This post carries the right handle of a push-along line marker, and the hand lever for its powder gate. Build quantity is 1,500 a year.

Measure up the post from its foot bolt; it leans back 19.5°.
- M8 bolts at 0 and 244 and the lever's M6 pivot bolt at 564 run crosswise. Each has a 12 mm spacer sleeve, put in from the outer side, that bears on the inner wall.
- Two M4 weld nuts sit on the outer side, 64 mm above and below the pivot.
- Crossbars are welded to the inner side at 287 and 534.
- A 22 mm handle tube slides 156 mm into the top, down to the pivot's sleeve, and must swivel and lock.
- The lock is a bought seat-post clamp, 25.4 mm bore, 14 mm high, its gap facing forward.

Worst load: 110 N straight down on the grip, 447 mm behind the bolt at 244. Outdoor use.

Clamp and handle settle the tube: 25.4 mm outside with a 1.5 mm wall leaves a 22.4 mm bore, a sliding fit for the 22 mm handle. The top follows from the stop: 564 + 6 + 156 = 726 mm.

So that the clamp can squeeze the end, I slit it 28 mm deep and 3 mm wide, in front under the clamp's gap and again on the inner side. The slits are twice the clamp's height, which leaves the wall free to bend inward.

The load gives 110 × 447 = 49 N m at the bolt at 244, about 80 MPa, so S235 tube is enough. The bolt holes run crosswise and lie near the neutral axis, where they cost little.

At each bolt the outer wall is opened to 12.3 mm for the spacer sleeve; the inner wall has only the bolt's clearance hole. Two 4.5 mm holes lie under the weld nuts. The tube is sawn, drilled and slit, then powder coated after welding.

CAD program (OpenSCAD, mm):

```openscad
// Right upright.

$fn = 96;

CLEAR = [[4, 4.5], [5, 5.5], [6, 6.6], [8, 9]];  // clearance holes
HUB_D = 34;
POST_D = 25.4;
TUBE_WALL = 1.5;
FOOT_AT = -16;
KNOB_AT = 244;
PIVOT_AT = 564;
TOP_AT = 726;
POST_BOLTS = [[0, 8], [KNOB_AT, 8], [PIVOT_AT, 6]];  // place, thread
CRUSH_HOLE = 12.3;
SLIT_W = 3;
SLIT_L = 28;
PLATE_SCREW_R = 64;

module tube(d, wall, length) {
    linear_extrude(length)
        difference() {
            circle(d = d);
            circle(r = d / 2 - wall);
        }
}

// A drill along y through a round piece that stands on z.
module cross_hole(d, z) {
    translate([0, 0, z])
        rotate([90, 0, 0])
            cylinder(d = d, h = 2 * HUB_D, center = true);
}

// A drill from the axis out through the -y wall.
module outer_hole(d, z) {
    translate([0, 0, z])
        rotate([90, 0, 0])
            cylinder(d = d, h = POST_D);
}

// A round-ended slit from the top, through the +x wall.
module slit() {
    translate([0, 0, TOP_AT])
        rotate([90, 0, 90])
            linear_extrude(POST_D)
                hull()
                    for (s = [-1, 1])
                        translate([0, s * (SLIT_L - SLIT_W / 2)])
                            circle(d = SLIT_W);
}

// z = 0 at the foot bolt; the top is slit on the inner side, and in front, under the clamp's gap.
module upright() {
    difference() {
        translate([0, 0, FOOT_AT])
            tube(POST_D, TUBE_WALL, TOP_AT - FOOT_AT);
        for (bolt = POST_BOLTS) {
            cross_hole(lookup(bolt[1], CLEAR), bolt[0]);
            outer_hole(CRUSH_HOLE, bolt[0]);
        }
        for (a = [90, 0])
            rotate([0, 0, a])
                slit();
    }
}

module plate_screws() {
    for (z = [PIVOT_AT - PLATE_SCREW_R, PIVOT_AT + PLATE_SCREW_R])
        outer_hole(lookup(4, CLEAR), z);  // under the weld nuts
}

difference() {
    upright();
    plate_screws();
}
```
